One hand carries and pours a full coffee pot by this piece, which must bear 22.5 N upright or sideways without lasting bend, leave at least 30 mm of finger room, and stay holdable with contents at 100 °C. Its lower end seats on the pot's wall, of 55 mm radius and straight from 6 mm above the table; its upper end seats in a shallow channel of 56.5 mm radius that follows the pot's shoulder inward from 134 mm height and is 21 mm wide inside up to 132 mm, narrowing to 13 mm at 139 mm. It may reach 130 mm from the pot's axis, is washed daily by machine, and is needed 50,000 times a year.

A strap of 1.5 mm stainless steel 304 reaches both seats in one piece, and its long thin arms conduct little heat; the grip's temperature and sideways strength have to be tested. It is blanked, formed in two strokes, tumbled and polished.

The arms leave the pot 105.5 mm apart. If each takes half the load as a cantilever, the 14 mm wide lower arm sees 11.25 × 45 / 5.25 = 96 MPa, against a yield of 205 MPa. At 1.0 mm thickness it would see 217 MPa.

The grip stands 35 mm clear of the upper seat's face. It is pressed to a channel about 12 mm deep at mid-height, with its round back toward the fingers, and fades out into both arms.

The upper tab turns up, since turned down under the falling arm it would be an undercut. It narrows from 16 to 8 mm to fit its channel. The lower tab widens to 20 mm, for two spot welds side by side.

CAD program (CadQuery, mm):

```python
"""Handle. The origin lies on the pot's wall behind the upper root, 55 mm from the pot's axis and 127.5 mm above the table."""

from math import cos, radians, sin, sqrt, tan
import cadquery as cq

BODY_R = 55
BODY_H = 143
SHOULDER_Z, SHOULDER_R, SHOULDER_SLOPE = 139, 6, 10
BRACKET_T = 1.5
BRACKET_LEAN = 35
SADDLE_W = 24
STRAP_T, HANDLE_Z, HANDLE_H = 1.5, 127.5, 105.5
UPPER_W, UPPER_SLOPE = 16, 10
LOWER_W, LOWER_SLOPE = 14, 23
UPPER_TAB, LOWER_TAB = (8, 12), (20, 16)  # width at the end and length of the weld tabs
TAB_ROOT, TAB_CORNER_R = 4, 2  # they keep the arm's width round the bend
GRIP_BACK = (35, 45), (37.5, -47.5), (4, 150, 5)
GRIP_RIM = (40, 54), (48, -30.5), (9, 120, 14)
WALL_TOP = SHOULDER_Z - SHOULDER_R * tan(radians(90 - SHOULDER_SLOPE) / 2)
UPPER_ROOT, LOWER_ROOT = cq.Vector(BRACKET_T, 0), cq.Vector(0, -HANDLE_H)


def ramp(run, angle):
    return cq.Vector(run, run * tan(radians(angle)))


def left(direction):
    return cq.Vector(-direction.y, direction.x)


def pot_form(x, z, offset, wrap):
    """The pot as a solid about a piece's origin, grown by an offset; past wrap its shoulder runs on as a cone."""
    radius = SHOULDER_R + offset

    def on_shoulder(angle):
        return (BODY_R - SHOULDER_R + radius * cos(radians(angle)), WALL_TOP + radius * sin(radians(angle)))

    end = on_shoulder(wrap)
    top = (end[0] - BODY_R * sin(radians(wrap)), end[1] + BODY_R * cos(radians(wrap)))
    return (
        cq.Workplane("YZ")
        .moveTo(BODY_R + offset, -BODY_H)
        .lineTo(BODY_R + offset, WALL_TOP)
        .threePointArc(on_shoulder(wrap / 2), end)
        .lineTo(*top)
        .lineTo(0, top[1])
        .lineTo(0, -BODY_H)
        .close()
        .revolve(360, (0, 0, 0), (0, 1, 0))
        .translate((-x, 0, -z))
    )


def strap_edges(reach, knee, radii):
    """The strap's side toward the pot, about its upper root: upper arm, the grip's five edges, lower arm."""
    points = [UPPER_ROOT, UPPER_ROOT + ramp(reach[0], -UPPER_SLOPE), cq.Vector(*knee),
              LOWER_ROOT + ramp(reach[1], LOWER_SLOPE), LOWER_ROOT]
    edges, start = [], points[0]
    for before, corner, after, radius in zip(points, points[1:], points[2:], radii):
        back, ahead = (before - corner).normalized(), (after - corner).normalized()
        half = back.getAngle(ahead) / 2
        first, last = (corner + way * (radius / tan(half)) for way in (back, ahead))
        middle = corner + (back + ahead).normalized() * (radius / sin(half) - radius)
        edges += [cq.Edge.makeLine(start, first), cq.Edge.makeThreePointArc(first, middle, last)]
        start = last
    return edges + [cq.Edge.makeLine(start, points[-1])]


def rim_distance(rim, at, out):
    """How far the rim is from a point inside it, along a direction."""
    distances = []
    for edge in rim:
        start, end = edge.startPoint(), edge.endPoint()
        chord = end - start
        if edge.geomType() == "LINE":
            normal = left(chord)
            distance = (start - at).dot(normal) / out.dot(normal)
        else:
            to_center = edge.arcCenter() - at
            along = to_center.dot(out)
            square = edge.radius() ** 2 - to_center.dot(to_center) + along ** 2
            if square < 0:
                continue
            distance = along + sqrt(square)
        share = (at + out * distance - start).dot(chord) / chord.dot(chord)
        if distance > -1e-6 and -1e-6 < share < 1 + 1e-6:
            distances.append(distance)
    return max(min(distances), 0)


def grip_sections():
    """Plane, half width and depth of the grip's channel, which fades out into both arms."""
    runs, rim = strap_edges(*GRIP_BACK)[1:-1], strap_edges(*GRIP_RIM)
    length = sum(run.Length() for run in runs)
    places, passed = [(runs[0], 0, 0)], 0
    for run in runs:
        places += [(run, k / 6, (passed + run.Length() * k / 6) / length) for k in range(1, 7)]
        passed += run.Length()
    for run, share, u in places:
        at, out = run.positionAt(share), left(run.tangentAt(share))
        plane = cq.Plane(origin=(at.x, 0, at.y), xDir=(out.x, 0, out.y), normal=(-out.y, 0, out.x))
        yield plane, (UPPER_W + (LOWER_W - UPPER_W) * u) / 2, rim_distance(rim, at, out)


def channel(half, depth, inset):
    """Points across the round-backed channel, inset from the fingers' side."""
    points = []
    for v in (k / 6 for k in range(-6, 7)):
        point = cq.Vector(depth * v ** 4, half * v) + cq.Vector(half, -4 * depth * v ** 3).normalized() * inset
        points.append((point.x, point.y))
    return points


def strap_end(start, end, root, seat, outline):
    """An arm and its weld tab, which is curved to the pot and stands off it by seat; outline is one half, seen from the pot."""
    out = left((end - start).normalized())
    forms = []
    for inset in (0, STRAP_T):
        corners = [start + out * inset, end + out * inset,
                   end + out * (inset + SADDLE_W), start + out * (inset + SADDLE_W)]
        forms.append(
            cq.Workplane("XZ")
            .workplane(offset=-SADDLE_W / 2)
            .polyline([(p.x, p.y) for p in corners])
            .close()
            .extrude(SADDLE_W)
            .cut(pot_form(BODY_R, HANDLE_Z, seat + inset, BRACKET_LEAN))
            .edges(cq.selectors.NearestToPointSelector((root.x, 0, root.y)))
            .fillet(2 * STRAP_T - inset)
        )
    tab = (
        cq.Workplane("YZ", origin=(-BODY_R, 0, 0))
        .polyline(outline + [(-y, z) for y, z in reversed(outline)])
        .close()
        .extrude(2 * BODY_R)
        .edges("|X")
        .fillet(TAB_CORNER_R)
    )
    return forms[0].cut(forms[1]).intersect(tab)


grip = strap_edges(*GRIP_BACK)[1:-1]
(upper_w, upper_l), (lower_w, lower_l) = UPPER_TAB, LOWER_TAB

sections = []
for plane, half, depth in grip_sections():
    outside, inside = channel(half, depth, 0), channel(half, depth, STRAP_T)
    sections.append(
        cq.Workplane(plane)
        .spline(outside)
        .lineTo(*inside[-1])
        .spline(inside[-2::-1], includeCurrent=True)
        .close()
        .val()
    )
handle = cq.Workplane(obj=cq.Solid.makeLoft(sections))

upper_tip, lower_tip = grip[0].startPoint(), grip[-1].endPoint()
upper_end = strap_end(
    upper_tip - grip[0].tangentAt(0) * BODY_R, upper_tip, UPPER_ROOT, BRACKET_T,
    [(UPPER_W / 2, -HANDLE_H), (UPPER_W / 2, TAB_ROOT), (upper_w / 2, upper_l)],
)
lower_end = strap_end(
    lower_tip, lower_tip + grip[-1].tangentAt(1) * HANDLE_H, LOWER_ROOT, 0,
    [(lower_w / 2, -HANDLE_H - lower_l), (lower_w / 2, -HANDLE_H - 2 * TAB_ROOT),
     (LOWER_W / 2, -HANDLE_H - TAB_ROOT), (LOWER_W / 2, 0)],
)

result = handle.union(upper_end).union(lower_end)
```
